This is the upper half of the watertight hull inside a toy submarine; it must hold out 10 kPa. Datum in mm: x aft from the bow collar, z up from the hull axis.

The lower half meets it at z 0. It has a sealant groove, 1 wide and 1.1 deep, and takes six 1.7 x 6 screws at x 10.5, 34.5 and 58.5, y ±17.7. Round plugs of radius 17 close the ends, x 1.7 to 5.2 and from x 62.6. A 33 x 1.5 O-ring lies round the rear plug in a groove from x 69.3 to 71.3, whose front wall is the end of this hull. The outer shell leaves a radius of 19.35 (20.1 from x 26 to 63), and above that a tower 12.8 wide up to z 25, x 18 to 55. Vents in the shell's sides, x 27 to 53.4 and z 2.8 to 8.9, show the hull behind them.

A clear dome, x 22.4 to 41 and 9.2 wide, sits on top over an infrared receiver. At x 50.4 a 4 mm switch stem passes through with a 4 x 1 O-ring. Above the ring the stem widens to 5.54 mm. Its crank, 5.6 long and 4.2 wide, z 17.2 to 19.8, points forward and must stop after 28°. A circuit board hangs with its top at z 12.5 from 1.7 x 4.5 screws at (22.5, 7.4) and (56.5, -7.4). 100,000 a year.

Pressure hardly loads this piece: 0.01 x 19.3 / 1.2 gives 0.16 MPa in the round 1.2 mm wall. The trunk's flat walls bend as well. Taken as a slice of a long tube, with the trunk's corners 23.7 mm from the axis and the middle of the round wall at 18.7, they see at most 0.01 / 2 x (23.7² - 18.7²) = 1.06 N mm per mm, and 6 x 1.06 / 1.2² gives 4.4 MPa, about a tenth of what ABS bears. Sealing decides the shape.

A tongue 0.7 mm wide and 0.85 deep enters the lower half's groove and leaves room for sealant on both sides and below. Its line bends inboard of each screw, so all six screws stand in open wells on the wet side. ABS bonds well and moulds in one pull from the seam.

A trunk 11.6 mm wide rises to z 23.7 and brings the dome and the switch up into the tower. The stem's gland has a 5.7 mm bore. Between it and the 4 mm stem the 1 mm cord has 0.85 mm, a squeeze of 15 %. Below the ring a 4.16 mm hole steadies the stem.

Two ribs in the trunk stop the crank, so the switch on the board need not. Two posts with pilots hold the board, and two slimmer ones rest on it.

CAD program (CadQuery, mm):

```python
"""Inner hull top."""

import math
import cadquery as cq

WALL = 1.2
SIDES = (-1, 1)
VENT_X = (27, 53.4)
TOP_DOME_X = (22.4, 41)
TOP_DOME_HALF = 4.6
KNOB_X = 50.4
INNER_R, INNER_X = 19.3, (1.7, 67.9)
DRY_R = INNER_R - WALL
SPIGOT_R = 17
NOSE_END_X, BULKHEAD_X = 5.2, (62.6, 72.2)
SEALANT_X, SEALANT_Y, SEALANT_DETOUR_R = (3, 65), 18, 1.8  # the sealant's line: round each spigot, along each side, and inboard of each screw
SEALANT_TONGUE = (0.7, 0.85)
INNER_SCREWS = [(10.5 + 24 * k, side * 17.7) for k in range(3) for side in SIDES]
INNER_FLOOR = 1.3
TRUNK_X, TRUNK_HALF, TRUNK_TOP = (21.2, 54.7), 5.8, 23.7
GLAND_FLOOR, GLAND_FOOT, GLAND_TOP, GLAND_R, STEM_D, STEM_PLAY = 21.7, 20.6, 24.8, 2.85, 4, 0.08
RING_GROOVE_X, RING_LIP_R = (69.3, 71.3), 17.9  # between the inner hull's neck and the bulkhead's lip
BOARD = 1
UPPER_BOARD_Z = 11.5
UPPER_BOARD_HOLES = [(22.5, 7.4), (56.5, -7.4)]
UPPER_BOARD_RESTS = [(22.5, -8), (51, 8)]
CRANK_REACH = 4
SWITCH_X = KNOB_X - CRANK_REACH
SMALL_PILOT = 1.35
SMALL_CLEAR = 1.9


def plan(x0, x1, half, z, y=0):
    """A rectangle at height z."""
    return cq.Workplane("XY", origin=((x0 + x1) / 2, y, z)).rect(x1 - x0, 2 * half)


def oval(x0, x1, half, z):
    return cq.Workplane("XY", origin=((x0 + x1) / 2, 0, z)).slot2D(x1 - x0, 2 * half)


def tongue(x, y, d, z):
    """A round end about (x, y) that runs out to the nearer side of the hull."""
    return cq.Workplane("XY", origin=(x, y + math.copysign(4, y), z)).slot2D(8 + d, d, 90)


def loft(*sections):
    return cq.Solid.makeLoft([section.val() for section in sections], True)


def cone(r0, r1, height, x, y, z):
    """A cone that stands on (x, y, z)."""
    return cq.Solid.makeCone(r0, r1, height, cq.Vector(x, y, z), cq.Vector(0, 0, 1))


def half_turn(profile):
    """The upper half of the body that a profile (x, radius) makes about the x axis."""
    points = [(profile[0][0], 0), *profile, (profile[-1][0], 0)]
    return cq.Workplane("XY").polyline(points).close().revolve(180, (0, 0, 0), (1, 0, 0))


def inner_profile():
    """Its neck at the stern is the front wall of the stern ring's groove."""
    (bow, stern), neck = INNER_X, RING_GROOVE_X[0]
    return [(bow, SPIGOT_R), (bow + 0.1, INNER_R), (stern - 0.1, INNER_R), (stern, RING_LIP_R + 0.1), (neck - 0.03, RING_LIP_R + 0.1), (neck, SPIGOT_R)]


def dry_profile():
    """At each end a seat for a spigot, with a groove all round that keeps its sealant."""
    seat, stop = SPIGOT_R + 0.05, BULKHEAD_X[0]
    bow, stern = ([(x - 0.6, seat), (x - 0.45, SEALANT_Y), (x + 0.45, SEALANT_Y), (x + 0.6, seat)] for x in SEALANT_X)
    return [(INNER_X[0] - 20, seat + 0.25), (INNER_X[0] + 0.05, seat + 0.25), (INNER_X[0] + 0.3, seat), *bow, (NOSE_END_X + 0.2, seat), (NOSE_END_X + 0.8, DRY_R),
            (stop - 0.6, DRY_R), (stop, seat), *stern, (RING_GROOVE_X[0] + 20, seat)]


def sealant_line(width, height, short=0):
    """The band in the seam that joins the two round grooves. It passes inboard of every screw, so that the screws stand in the water."""
    def inside(more):
        region = plan(SEALANT_X[0] + short, SEALANT_X[1] - short, SEALANT_Y + more, 0).extrude(-height)
        for x, y in INNER_SCREWS:
            region = region.cut(tongue(x, y, 2 * (SEALANT_DETOUR_R - more), 0).extrude(-height))
        return region

    return inside(width / 2).cut(inside(-width / 2))


def inner_top_room():
    room = half_turn(dry_profile())
    inner = SEALANT_Y - 0.8
    for side in SIDES:  # ledges that widen the seam's faces inward
        room = room.cut(loft(*[plan(NOSE_END_X + 0.1, BULKHEAD_X[0] - 0.5, 1.5 + more, z, y=side * (inner + 1.5)) for more, z in ((0, 0), (0.1, 9))]))
    x0, x1, half = TRUNK_X[0] + WALL, TRUNK_X[1] - WALL, TRUNK_HALF - WALL + 0.05
    room = room.union(loft(oval(x0 - 0.25, x1 + 0.25, half + 0.2, 16), oval(x0 - 0.1, x1 + 0.1, half + 0.06, GLAND_FOOT)))
    room = room.union(loft(oval(x0 - 0.1, KNOB_X - 3.9, half + 0.06, GLAND_FOOT), oval(x0 - 0.05, KNOB_X - 4, half, TRUNK_TOP - WALL)))
    for side in SIDES:  # stops for the switch crank
        room = room.cut(loft(plan(SWITCH_X - 1.2, SWITCH_X - 0.2, 1.5, 16.8, y=side * 4.87), plan(SWITCH_X - 1.28, SWITCH_X - 0.12, 1.58, TRUNK_TOP, y=side * 4.87)))
    for x, y in INNER_SCREWS:
        room = room.cut(loft(tongue(x, y, 5.5, 0), tongue(x, y, 6, 14)))
    for x, y in UPPER_BOARD_HOLES:
        room = room.cut(cone(1.7, 1.8, 6, x, y, UPPER_BOARD_Z + BOARD))
    for x, y in UPPER_BOARD_RESTS:
        room = room.cut(cone(0.8, 0.9, 6, x, y, UPPER_BOARD_Z + BOARD))
    return room


top = half_turn(inner_profile())
top = top.union(loft(oval(TRUNK_X[0] - 0.2, TRUNK_X[1] + 0.2, TRUNK_HALF + 0.2, 17), oval(*TRUNK_X, TRUNK_HALF, TRUNK_TOP)))
top = top.union(cone(GLAND_R + 1.1, GLAND_R + 1, GLAND_TOP - TRUNK_TOP, KNOB_X, 0, TRUNK_TOP))  # the knob's upper bearing
top = top.union(sealant_line(*SEALANT_TONGUE, 0.8))
for side in SIDES:  # stepped ribs behind the vents
    for z in (3.8, 5.4, 7):
        y = math.sqrt(INNER_R ** 2 - z * z)
        step = [(side * (y - 0.6), z - 2), (side * (y + 0.25), z - 2), (side * (y + 0.2), z), (side * (y - 0.6), z)]
        top = top.union(cq.Workplane("YZ", origin=(VENT_X[0], 0, 0)).polyline(step).close().extrude(VENT_X[1] - VENT_X[0]))
top = top.cut(inner_top_room())
top = top.cut(oval(TOP_DOME_X[0] - 0.05, TOP_DOME_X[1] + 0.05, TOP_DOME_HALF + 0.05, TRUNK_TOP - WALL).extrude(WALL))
for x, y in INNER_SCREWS:
    top = top.cut(loft(tongue(x, y, 3.6, INNER_FLOOR), tongue(x, y, 4, 14)))
top = top.cut(cq.Workplane("XY").pushPoints(INNER_SCREWS).circle(SMALL_CLEAR / 2).extrude(2, both=True))
for x, y in UPPER_BOARD_HOLES:
    top = top.cut(cone(SMALL_PILOT / 2 + 0.025, SMALL_PILOT / 2 - 0.025, 4, x, y, UPPER_BOARD_Z + BOARD))
# gland for an O-ring 4 x 1
gland = cq.Workplane("XY", origin=(KNOB_X, 0, GLAND_FLOOR))
top = top.cut(gland.circle(GLAND_R).extrude(4))
top = top.cut(cq.Workplane("XY", origin=(KNOB_X, 0, GLAND_FLOOR)).circle(STEM_D / 2 + STEM_PLAY).extrude(2, both=True))
top = top.cut(cone(GLAND_R, GLAND_R + 0.25, 0.3, KNOB_X, 0, GLAND_TOP - 0.3))

result = top
```
